Four 12 V blocks stand side by side and are wired in series to make 48 V. This link joins the pole of one block to the nearest pole of the next.

The poles are pads 12 mm square, level with each other, with M5 threads. Their centres are 27 mm apart when the blocks stand evenly, with 2 mm between neighbours; that gap can close as they are pushed together. The circuit is fused at 60 A. Charging fumes and damp air reach the poles, and the link comes off whenever a battery is changed.

Yearly need: 600.

Copper sheet, 2 mm thick, is laser cut to a round-ended strip of 43 × 14 mm, slightly wider than the pads. Tumbling takes off the burrs, and a tin coat keeps the contact faces from tarnishing in the damp.

The narrowest section is beside a screw: (14 − 5.5) × 2 = 17 mm², so the full 60 A makes 3.5 A/mm².

With the blocks pushed together the poles are only 25 mm apart. Both holes are therefore slots, 7.5 × 5.5 along the link, which accept 25 to 29 mm. The link never has to be forced, and it puts no side load on the poles. It is flat, because the pads are level.

The model, in CadQuery:

```python
"""Battery link."""

import cadquery as cq

SIDES = (-1, 1)
CLEAR = {3: 3.4, 4: 4.5, 5: 5.5, 6: 6.6, 8: 9, 10: 11}  # clearance holes by thread
THIN = 2
BATTERY_STEP = 79
POLE_Y = 26
LINK_SPAN, LINK_W, LINK_PLAY = BATTERY_STEP - 2 * POLE_Y, 14, 2


def ears(span, centre=(0, 0)):
    """Two fixing holes, one each side along Y."""
    return [(centre[0], centre[1] + s * span / 2) for s in SIDES]


result = (
    cq.Workplane("XY")
    .slot2D(LINK_SPAN + LINK_PLAY + LINK_W, LINK_W, 90)
    .pushPoints(ears(LINK_SPAN))
    .slot2D(LINK_PLAY + CLEAR[5], CLEAR[5], 90)
    .extrude(THIN)
)
```
